The body of a chair caster swivels on a steel stem, carries two wheels and keeps shoes off them from above and behind. From the axle's centre, the wheels are 50 mm across and 19 wide, with their middles 16.5 mm to each side and 0.25 mm of end play; their clear cores end 8.3 mm out, in faces 12.9 to 15.4 mm across, round 12.1 mm hubs that reach in to 7 mm. The axle has a knurled seat, 9.1 x 11.5 mm, and 8 mm journals. The stem's axis is 19 mm ahead: a 6 mm ball centred 6.2 mm up, journals of 8.75 mm (8.2 to 27.7 up) and 9.5 mm (28.5 to 36.2, where a collar begins), and an 0.7 mm wire ring 14.85 mm up that springs out to 9.45 mm and must hold the body on. One wheel may bear 350 N, or a 175 N side knock at the floor. We need 1,000,000 a year, light and cheap, within 60 mm of the stem's axis.

Cover, bearing and axle mount can be one injection moulding in PA6, which is light and runs well on greased steel. Two mould halves open along the axle, so the parting line follows the middle of the hood. The hood's inside radius of about 28.3 mm clears the wheels by 3.3 mm.

The 39 mm tower is hollowed from above, with 2.3 mm walls and six ribs, to avoid sinks. Its sleeve has a stepped, drafted bore. The bead over the wire ring is 0.225 mm deep with a 30 degree flank: a 5% stretch, so it strips off a plain pin. The sleeve ends 1.4 mm under the collar, which leaves the thrust to the ball's seat: 350 N on 28 mm2 is 12 MPa.

The 15.5 mm axle boss has a 9 mm bore with a lead-in at one end and a lip that stops the axle. At each end a guard ring overlaps the hub by 1 mm, which keeps hair out and takes the core's inward thrust. Ribs 12 mm wide tie the boss to sleeve and hood.

CAD program (CadQuery, mm):

```python
"""Body."""

from math import cos, radians, sin, sqrt, tan
import cadquery as cq

WHEEL_D = 50
AXLE_Z = WHEEL_D / 2
TRACK = 33                  # between the wheels' middles
OFFSET = 19                 # from the axle to the swivel axis
COLLAR_Z = 63.5             # from the floor to the face that the chair stands on
DRAFT = 1
CORE_DRAFT = 0.5            # on ribs and deep cores
BLEND = 0.4                 # on the corners of the bead in the sleeve's bore
COLLAR_H = 2.3
PIVOT_L = 28
KEEP_UP = 7
FOOT_Z = -COLLAR_H - PIVOT_L
KEEP_SHOULDER_Z = FOOT_Z + KEEP_UP
KEEP_WIRE = 0.7
KEEP_D = 9.45
KEEP_SPARE = 0.3                                            # how far the ring's middle passes the sleeve's ledge
BALL_D = 6
CUP_H = 1
BALL_Z = COLLAR_Z + FOOT_Z + CUP_H - BALL_D / 2
KEEP_Z = COLLAR_Z + KEEP_SHOULDER_Z - KEEP_WIRE / 2
WHEEL_W = 19
CAP_Z = 8.2
SEAT_BORE, SEAT_L, SEAT_LEAD = 9, 11.5, 0.3
LIP_BORE = 8.1                                              # the seat is pressed home against this lip in the boss
SEAT_D = SEAT_BORE + 0.1                                    # knurled: the crests rise 0.15 more and bite into the boss; drawn plain
END_PLAY = 0.25                                             # of each wheel, each way
WALL = 2.3
ARCH_R = 28.4               # under the hood
HOOD_W, HOOD_R, HOOD_CROWN, HOOD_EDGE = 36, 30.1, 1, 0.4
HOOD_FROM, HOOD_TO = 50, 200                                # degrees up from the front
TAIL_Z, TAIL_CORNER = -5.8, 3
SEAM = 0.1                  # the parting line along the hood
TOWER_D, TOWER_TOP, TOWER_ROUND = 39, 33.5, 13
TOWER_FOOT = -4.5
TOWER_RIBS, TOWER_RIB_T, POCKET_FLOOR = 6, 1.4, 0.5
SLEEVE_D, SLEEVE_TOP = 14, 34.8
SLEEVE_FOOT_D = 13                                          # clear of the treads
SLEEVE_BORE, SLEEVE_LEAD, BALL_PROUD = 9.8, 0.5, 2
LOWER_BORE, LEDGE_ANGLE, LEDGE_LAND = 9, 30, 0.6
WEB_T, WEB_FOOT = 2.5, -4                                   # the central wall
WINDOW_R = 25
PAD_D, PAD_R, PAD_W, PAD_ANGLES = 5, 24.5, 3, (114, 176)    # round pads in the window
RIB_W, LEVEL_RIB_T = 12, 1.8                                # the level rib runs from the tower to the hood's tail
STRUT_T, STRUT_ANGLES = 3.4, (30, 60, 90)                   # from the axle boss to sleeve and hood
BOSS_D, BOSS_L = 15.5, TRACK - WHEEL_W - 2 * END_PLAY
GUARD_BORE, GUARD_L = 12.6, TRACK - 2 * (CAP_Z + END_PLAY)  # a ring at each end keeps hair off the axle and takes the nave's thrust


def slope(length, angle=DRAFT):
    return length * tan(radians(angle))


def polar(radius, angle):
    return radius * cos(radians(angle)), radius * sin(radians(angle))


def sleeve_bore(z):
    """The point (r, z) of the sleeve's drafted bore, z from the axle."""
    return SLEEVE_BORE / 2 - slope(SLEEVE_TOP - z, CORE_DRAFT), z


def corners(*points):
    selector = cq.selectors.NearestToPointSelector((*points[0], 0))
    for p in points[1:]:
        selector = selector + cq.selectors.NearestToPointSelector((*p, 0))
    return selector


def make_hood():
    """Crowned band over the wheels; its two halves meet in the parting line."""
    half, top = HOOD_W / 2, HOOD_R + HOOD_CROWN
    crown = cq.Edge.makeTangentArc(cq.Vector(top, SEAM, 0), cq.Vector(-slope(1), 1, 0), cq.Vector(HOOD_R, half, 0))
    x, y, _ = crown.positionAt(0.5).toTuple()
    outline = (
        cq.Workplane("XY")
        .moveTo(top + SEAM, 0)
        .lineTo(top, SEAM)
        .threePointArc((x, y), (HOOD_R, half))
        .lineTo(ARCH_R - 1, half)
        .lineTo(ARCH_R - 1, -half)
        .lineTo(HOOD_R, -half)
        .threePointArc((x, -y), (top, -SEAM))
        .close()
        .val()
    )
    section = cq.Sketch().face(outline).vertices(corners((HOOD_R, half), (HOOD_R, -half))).fillet(HOOD_EDGE)
    hood = (
        cq.Workplane("XY")
        .transformed(rotate=(0, -HOOD_FROM, 0))
        .placeSketch(section)
        .revolve(HOOD_TO - HOOD_FROM, (0, 0), (0, -1))
    )
    side, end = half + SEAM, TAIL_Z + slope(half)
    tail = (
        cq.Sketch()
        .polygon([(0, TAIL_Z), (side, end), (side, top + 1), (-side, top + 1), (-side, end), (0, TAIL_Z)])
        .vertices(corners((side, end), (-side, end)))
        .fillet(TAIL_CORNER)
    )
    return hood.intersect(cq.Workplane("YZ").placeSketch(tail).extrude(top + 1, both=True))


def make_pockets():
    """The hollows of the tower, between its wall, the sleeve and the ribs."""
    outer, inner, depth = TOWER_D / 2 - WALL, SLEEVE_D / 2, TOWER_TOP - TOWER_FOOT - WALL
    lean, floor = slope(depth, CORE_DRAFT), TOWER_TOP - depth
    section = (
        cq.Sketch()
        .polygon([(0, TOWER_TOP), (0, floor), (outer - lean, floor), (outer, TOWER_TOP), (0, TOWER_TOP)])
        .vertices(corners((outer - lean, floor)))
        .fillet(TOWER_ROUND - WALL)
        .reset()
        .polygon([(0, TOWER_TOP), (0, floor), (outer, floor), (outer, POCKET_FLOOR),
                  (inner + slope(TOWER_TOP - POCKET_FLOOR, CORE_DRAFT), POCKET_FLOOR), (inner, TOWER_TOP),
                  (0, TOWER_TOP)], mode="s")
    )
    pockets = cq.Workplane("XZ").placeSketch(section).revolve(360, (0, 0), (0, 1))
    foot, head = TOWER_RIB_T / 2 + lean, TOWER_RIB_T / 2
    rib = (
        cq.Workplane("YZ")
        .polyline([(-foot, floor), (foot, floor), (head, TOWER_TOP), (-head, TOWER_TOP)])
        .close()
        .extrude(TOWER_D / 2, both=True)
    )
    for k in range(TOWER_RIBS // 2):
        pockets = pockets.cut(rib.rotate((0, 0, 0), (0, 0, 1), k * 360 / TOWER_RIBS))
    arch = cq.Workplane("XZ", origin=(-OFFSET, 0, 0)).circle(ARCH_R + WALL).extrude(TOWER_D / 2, both=True)
    return pockets.cut(arch)


swivel = cq.Plane.named("XZ", (OFFSET, 0, 0))
ball_z, keep_z = BALL_Z - AXLE_Z, KEEP_Z - AXLE_Z
floor = ball_z + BALL_D / 2 - BALL_PROUD
reach = ARCH_R + WALL / 3
hood, pockets = make_hood(), make_pockets()

# Tower and hood, less the wheel arches
tower = (
    cq.Sketch()
    .polygon([(0, TOWER_FOOT), (TOWER_D / 2, TOWER_FOOT), (TOWER_D / 2, TOWER_TOP), (0, TOWER_TOP), (0, TOWER_FOOT)])
    .vertices(corners((TOWER_D / 2, TOWER_FOOT)))
    .fillet(TOWER_ROUND)
)
body = cq.Workplane(swivel).placeSketch(tower).revolve(360, (0, 0), (0, 1)).union(hood)
middle, mouth = (ARCH_R + slope(y - HOOD_W / 2, CORE_DRAFT) for y in (0, HOOD_W))
arches = (
    cq.Workplane("YZ")
    .polyline([(-HOOD_W, 0), (-HOOD_W, -mouth), (0, -middle), (HOOD_W, -mouth), (HOOD_W, 0)])
    .close()
    .revolve(360, (0, 0), (1, 0))
)
body = body.cut(arches).cut(pockets.translate((OFFSET, 0, 0)))

# Central wall with its window
web_x = sqrt(reach**2 - WEB_FOOT**2)
web = (
    cq.Workplane("XZ")
    .moveTo(-web_x, WEB_FOOT)
    .threePointArc((0, reach), (web_x, WEB_FOOT))
    .close()
    .moveTo(0, 0)
    .lineTo(0, WINDOW_R)
    .threePointArc(polar(WINDOW_R, 135), (-WINDOW_R, 0))
    .close()
    .extrude(WEB_T / 2, both=True)
)
pads = (
    cq.Workplane("XZ")
    .pushPoints([polar(PAD_R, angle) for angle in PAD_ANGLES])
    .circle(PAD_D / 2)
    .extrude(PAD_W / 2, both=True, taper=DRAFT)
)
body = body.union(web).union(pads)

# Ribs and axle boss
level_rib = cq.Workplane("XZ").rect(2 * reach, LEVEL_RIB_T).extrude(RIB_W / 2, both=True, taper=CORE_DRAFT)
body = body.union(level_rib)
for angle in STRUT_ANGLES:
    strut = (
        cq.Workplane("XZ")
        .transformed(rotate=(0, 0, angle))
        .center(reach / 2, 0)
        .rect(reach, STRUT_T)
        .extrude(RIB_W / 2, both=True, taper=CORE_DRAFT)
    )
    body = body.union(strut)
body = body.union(cq.Workplane("XZ").circle(BOSS_D / 2).extrude(GUARD_L / 2, both=True, taper=DRAFT))
for side in ("XZ", "ZX"):
    guard = cq.Workplane(side).workplane(offset=GUARD_L / 2).circle(GUARD_BORE / 2).extrude((BOSS_L - GUARD_L) / 2)
    body = body.cut(guard)

# The axle's seat, with its lead-in and the lip that stops the axle
seat, lip, end, stop = SEAT_BORE / 2, LIP_BORE / 2, BOSS_L / 2, (SEAT_L + SEAT_D - SEAT_BORE) / 2
axle_seat = (
    cq.Workplane("XY")
    .polyline([(0, -end), (seat + SEAT_LEAD, -end), (seat, 2 * SEAT_LEAD - end), (seat, stop), (lip, stop + seat - lip),
               (lip, end), (0, end)])
    .close()
    .revolve(360, (0, 0), (0, 1))
)
body = body.cut(axle_seat)

# Sleeve
sleeve = (
    cq.Workplane(swivel)
    .polyline([(0, 0), (BALL_D / 2, 0), (SLEEVE_FOOT_D / 2, floor - 1), (SLEEVE_D / 2, ARCH_R),
               (SLEEVE_D / 2, SLEEVE_TOP), (0, SLEEVE_TOP)])
    .close()
    .revolve(360, (0, 0), (0, 1))
)
body = body.union(sleeve)

# Its bore, with the seat for the ball, the groove for the retaining ring and the bead over it
lower, groove, ledge = LOWER_BORE / 2, KEEP_D / 2, keep_z + KEEP_SPARE
flank = (groove - lower) / slope(1, LEDGE_ANGLE)
land = ledge + flank + LEDGE_LAND
bead = [(groove, ledge), (lower, ledge + flank), (lower, land), sleeve_bore(land + 2 * SLEEVE_LEAD)]
ball_x, ball_y = polar(BALL_D / 2, -45)
outline = (
    cq.Workplane("XY")
    .moveTo(0, ball_z - BALL_D / 2)
    .threePointArc((ball_x, ball_z + ball_y), (BALL_D / 2, ball_z))
    .polyline([(BALL_D / 2, floor), (lower - slope(ledge - floor, CORE_DRAFT), floor),
               (lower, ledge - KEEP_WIRE - flank), (groove, ledge - KEEP_WIRE), *bead,
               sleeve_bore(SLEEVE_TOP - 2 * SLEEVE_LEAD), (SLEEVE_BORE / 2 + SLEEVE_LEAD, SLEEVE_TOP),
               (0, SLEEVE_TOP)], includeCurrent=True)
    .close()
    .val()
)
bore = cq.Sketch().face(outline).vertices(corners(*bead)).fillet(BLEND)
body = body.cut(cq.Workplane(swivel).placeSketch(bore).revolve(360, (0, 0), (0, 1)))

result = body
```
